- Insulates the solder side of a mains converter board, at up to 390 V, from the earthed steel shell above and beside it.
- Datum: mid-width, front face, case underside; x right, y back, z up, in mm.
- Shell: inside top at z 39.4, walls at x ±26.45, inside corner radius 0.8.
- Board: upper face z 35.2, front end y 55.5. Mains copper ends before y 217.
- Spacers 5.5 in diameter join board and top at (−22, 59), (15, 90), (−4, 123) and (2, 192).
- A latch spring on the left wall ends at y 55.
- The lid's lips stand inside the walls up to z 10. The lid's own insulation rises to z 17, and the two must lap by 5.
- Warm, moving air. Quantity: 100,000 a year.

The board's face is only 4.2 mm from the steel, and solder joints stand up into that gap, so I cover the top and both walls with one folded channel, without seams. Flame-retardant polycarbonate film, 0.25 mm thick, folds cleanly and takes little room. It is cut with a steel-rule die and glued in.

It runs from y 55.5, just behind the latch spring, to y 217. The sides come down to z 12. That clears the lid's lips by 2 mm and gives the 5 mm lap.

Three spacers pass through 7 mm holes, with 0.75 mm of play all round, and locate the film. The fourth stands so near the front edge that its hole would just touch that edge. It gets an open notch at the corner instead, down to the board's level. Outer corners are rounded to 1 mm.

CAD program (OpenSCAD, mm):

```openscad
// Chassis liner. Over the board's solder side and down both walls; the posts locate it.

$fn = 96;

W = 54.5;
H = 40.2;
L = 230;
T = 0.8;
R = 0.8;
BEND = R + T;
POSTS = [[-22, 59], [15, 90], [-4, 123], [2, 192]];
STANDOFF_L = 5;
BOARD_Y = [55.5, L];
BOARD_Z = H - STANDOFF_L;
FILM = 0.25;
LINER_R = 1;
LINER_HOLE = 7;
LINER_Y = [BOARD_Y[0], 217];
CHASSIS_LINER_Z = 12;
LINER_NOTCH = [POSTS[0][0] + LINER_HOLE / 2, POSTS[0][1] + LINER_HOLE / 2, BOARD_Z];
EPS = 0.1;

// Section of a block along the liner's length, its two upper corners rounded.
module rounded_block(x, web, edge, r) {
    hull() {
        for (side = [-1, 1])
            translate([side * (x - r), web - r]) circle(r);
        translate([-x, edge]) square([2 * x, web - r - edge]);
    }
}

// From its web at one height to its two edges at another.
module film_channel(x, web, edge) {
    translate([0, LINER_Y[1] + EPS, 0])
        rotate([90, 0, 0])
            linear_extrude(LINER_Y[1] - LINER_Y[0] + 2 * EPS)
                difference() {
                    rounded_block(x, web, edge, R);
                    rounded_block(x - FILM, web - FILM, edge - EPS, R - FILM);
                }
}

// Rounds inner and outer corners alike.
module round_corners() {
    offset(r = LINER_R) offset(r = -2 * LINER_R) offset(delta = LINER_R) children();
}

// Outline of the web, seen from above; its sides run out past the walls.
module web_outline() {
    side = W / 2 + LINER_R;
    round_corners()
        difference() {
            translate([-side, LINER_Y[0]])
                square([2 * side, LINER_Y[1] - LINER_Y[0]]);
            translate([LINER_NOTCH[0] - W, LINER_NOTCH[1] - L])
                square([W, L]);
        }
}

// Outline of a wall, seen along x; its top runs out past the web.
module wall_outline(notched) {
    round_corners()
        difference() {
            translate([LINER_Y[0], CHASSIS_LINER_Z])
                square([LINER_Y[1] - LINER_Y[0], H + LINER_R - CHASSIS_LINER_Z]);
            if (notched)
                translate([LINER_NOTCH[1] - L, LINER_NOTCH[2]])
                    square([L, H]);
        }
}

module holes() {
    for (i = [1 : len(POSTS) - 1])
        translate([POSTS[i][0], POSTS[i][1], H - BEND])
            cylinder(d = LINER_HOLE, h = BEND);
}

module liner() {
    difference() {
        intersection() {
            film_channel(W / 2 - T, H - T, CHASSIS_LINER_Z - EPS);
            union() {
                translate([0, 0, H - BEND])
                    linear_extrude(BEND) web_outline();
                // left wall
                translate([-W / 2, 0, 0])
                    rotate([90, 0, 90])
                        linear_extrude(BEND) wall_outline(notched = true);
                // right wall
                translate([W / 2 - BEND, 0, 0])
                    rotate([90, 0, 90])
                        linear_extrude(BEND) wall_outline(notched = false);
            }
        }
        holes();
    }
}

liner();
```
